A suction fan stands upright on the deck of a cleaning robot and blows down through it. At 55,000 rpm it whines, and any leak past it costs suction. Design what goes between fan and deck.

- Fan: a cylinder 64 mm across, 45 mm tall to its shoulder, 270 g, open at the bottom inside a rim 2 mm wide.
- Deck: 3 mm thick, with a 54 mm hole under the fan.
- The fan's rim must stand 3 mm above the deck, because ribs over the fan are set to press it down at that height.
- Room round the fan's axis: a radius of 39 mm.
- Pressure across the joint: up to 14 kPa, higher below.
- Warm, dusty exhaust air.
- It should go in by hand, without glue or screws.
- 2,000 a year.

One rubber cup can locate the fan, seal it and keep its vibration off the deck. EPDM stands the warm air, and a compression mould parted at the shoulder forms the cup.

Below, a spigot 55.2 mm across is pressed into the 54 mm hole. The 0.6 mm of squeeze all round holds and seals it. It is as long as the deck is thick, and its lower edge is chamfered to find the hole.

A floor 3 mm thick sets the fan's height and keeps its rim off the deck. The bore is 48 mm, which leaves 1,800 mm² for the exhaust.

Above, the cup's wall is 17 mm high and about 3.5 mm thick. Its inside is 62.6 mm, so the 64 mm fan stretches it by 2% and is gripped all round. The mouth widens to 65.2 mm to let the fan in. The outside, 70 mm, stays within the room.

The model, in CadQuery:

```python
"""Fan seat. Rubber cup that grips the fan and sits in the deck."""

import cadquery as cq

THICK = 3

seat = (
    cq.Workplane("XZ")
    .polyline([
        (24, -THICK), (26.5, -THICK), (27.6, 1 - THICK), (27.6, 0), (35, 0),
        (34.8, 17), (32.6, 17), (31.3, 15.5), (31.3, THICK), (24, THICK),
    ])
    .close()
    .revolve(360, (0, 0), (0, 1))
    .edges("%CIRCLE")
    .edges(cq.selectors.RadiusNthSelector(-1))
    .fillet(1)
)

result = seat
```
